We need 500 small platforms a year on which a pilot straps an action camera of 150 g, which presses down with 12 N in hard manoeuvres. Measured from its centre, x aft, the platform bridges two bars that lie between y 9.5 and 15.5 mm on each side, with M3 threads at (±7.75, ±12.5), and it is held by a strap about 5 mm wide that must pass through it. Below it a lens 13.5 mm across swings up toward its front edge, about 9 mm ahead of centre at the steepest setting.

This is a short bridge, 25 mm between screw lines, so thin sheet will do. I rout it from 1.5 mm 7075-T6.

Two windows of 5.2 x 6.2 mm, centred 6 mm either side of the middle, let the strap go down through one and up through the other. They make the weakest section, 12.2 mm wide. At their inner edge the moment is 6 N x 9.6 mm = 58 N·mm, which gives about 13 MPa.

The plate is 31 mm wide, to the outer faces of the bars, and 23 mm long over them. In the middle it is drawn in by 2.8 mm at both ends, which leaves more room where the lens comes up. Both ends are alike, so it cannot be fitted the wrong way round.

The part in build123d (millimetres):

```python
"""Camera plate."""

from build123d import *

SIDES = (1, -1)
M3_CLEAR = 3.2
CAGE_IN = 9.5
CAGE_OUT = 15.5
ACTION_L, ACTION_T, ACTION_PITCH = 23, 1.5, 15.5
ACTION_Y = (CAGE_IN + CAGE_OUT) / 2


def rounded(corners):
    """A polygon from (x, y, corner radius), anticlockwise."""
    with BuildSketch() as shape:
        Polygon(*[c[:2] for c in corners], align=None)
        for x, y, radius in corners:
            if radius:
                fillet(shape.vertices().sort_by_distance((x, y, 0))[0], radius)
    return shape.sketch


def both_sides(half):
    """The corners of a symmetric outline from those of its +y half, listed from +x to -x."""
    return half + [(x, -y, r) for x, y, r in reversed(half)]


ACTION_M3 = [(i * ACTION_PITCH / 2, j * ACTION_Y) for i in SIDES for j in SIDES]

end = ACTION_L / 2
corners = [(end - 2.8, 5.5, 3), (end, 9.5, 1.5), (end, CAGE_OUT, 2)]
with BuildPart() as plate:
    with BuildSketch():
        add(rounded(both_sides(corners + [(-x, y, r) for x, y, r in reversed(corners)])))
        with GridLocations(0, 12, 1, 2):  # for the action camera's strap
            RectangleRounded(5.2, 6.2, 2.2, mode=Mode.SUBTRACT)
    extrude(amount=ACTION_T)
    with Locations(*ACTION_M3):
        Hole(M3_CLEAR / 2)

result = plate.part
```
